A fingertip pushes this piece up 2 mm to free a pipette's volume dial, and down 2 mm to lock it. We build 20,000 pipettes a year, with one in each.

Heights are above the handle's lower rim, depths in front of its axis. The piece lies in a bed in the front panel, 14.5 mm wide, from height 85.75 to 95.75 mm. The bed's floor is curved to a 15.9 mm radius and is 14.15 mm deep at its middle. Two slots pass through it, 2.2 mm wide, centred 2.8 mm either side of the middle, from height 86.4 to 89.9 mm.

Behind the panel the piece carries a PEEK pawl. Its plate is 1.7 mm thick, with its front face at depth 10.9 mm and two 1.2 mm holes, 2.8 mm either side, at height 87.15 mm when locked.

Moving it takes about 4 N, at worst 12 N. Expect 121 °C steam and ethanol.

Finger piece and pawl sit on opposite sides of the panel, so they must be joined through its slots. Glass-filled PP suits this: it stands the steam, and its pegs can be melted over without harming the PEEK.

The finger plate is 14 × 7.5 mm and 1.1 mm thick. Its back is curved to 16 mm radius and runs 0.1 mm off the bed. Four cross ribs stand 0.3 mm proud for grip.

Two tongues, 2 mm wide and 1.5 mm high, pass through the slots. The slots are 3.5 mm high, so the tongues stop after 2 mm at either end; the plate still has 0.25 mm to spare in its bed.

Each tongue ends in a 1.1 mm peg through the pawl. The pegs are moulded straight, then heat-staked to heads 1.8 mm across and 0.55 mm thick. At 12 N the two pegs see 12/1.9 = 6.3 MPa in shear.

CAD program (FreeCAD, mm):

```python
"""Lock slider."""

import FreeCAD as App
import Part
from FreeCAD import Vector

SLIDER_W = 14
SLIDER_L = 7.5
SLIDER_H = 86
SLIDER_BACK = 14.25
SLIDER_CURVE = 16
TONGUE_W, TONGUE_T, TONGUE_H, TONGUE_END, PEG_D, PEG_X = 2, 1.5, 86.4, -10.9, 1.1, 2.8  # staked to the pawl
PAWL_T = 1.7
PEG_H = TONGUE_H + TONGUE_T / 2


def pegs(y, d, length):
    return [Part.makeCylinder(d / 2, length, Vector(x, y, PEG_H), Vector(0, 1, 0)) for x in (-PEG_X, PEG_X)]


def slot(y, z, width, height, depth):
    """An upright slot, centred at height z, that runs from y to the front."""
    r = height / 2
    x = width / 2 - r
    wire = Part.Wire([
        Part.makeLine(Vector(-x, y, z - r), Vector(x, y, z - r)),
        Part.Arc(Vector(x, y, z - r), Vector(x + r, y, z), Vector(x, y, z + r)).toShape(),
        Part.makeLine(Vector(x, y, z + r), Vector(-x, y, z + r)),
        Part.Arc(Vector(-x, y, z + r), Vector(-x - r, y, z), Vector(-x, y, z - r)).toShape(),
    ])
    return Part.Face(wire).extrude(Vector(0, -depth, 0))


staked = True

front, curve = SLIDER_BACK, SLIDER_CURVE
slider = Part.makeBox(SLIDER_W, 5, SLIDER_L, Vector(-SLIDER_W / 2, -17, SLIDER_H))
slider = slider.makeFillet(2, [e for e in slider.Edges if e.BoundBox.YLength > 1])
centre = Vector(0, curve - front, SLIDER_H - 1)
slider = slider.common(Part.makeCylinder(curve + 1.1, 10, centre))
slider = slider.cut(Part.makeCylinder(curve, 10, centre))
front_face = min(slider.Faces, key=lambda f: f.CenterOfMass.y)
slider = slider.makeFillet(0.5, front_face.Edges)

parts = [slot(-front - 0.6, SLIDER_H + SLIDER_L / 2 + i * 1.6, 3.2, 0.7, 0.8) for i in (-1.5, -0.5, 0.5, 1.5)]
tongue_l = front + 0.3 + TONGUE_END
for x in (-PEG_X, PEG_X):
    parts.append(Part.makeBox(TONGUE_W, tongue_l, TONGUE_T,
                              Vector(x - TONGUE_W / 2, TONGUE_END - tongue_l, TONGUE_H)))
parts += pegs(TONGUE_END, PEG_D, PAWL_T + (0 if staked else 1.5))
if staked:
    parts += pegs(TONGUE_END + PAWL_T, 1.8, 0.55)

result = slider.multiFuse(parts).removeSplitter()
Part.show(result)
```
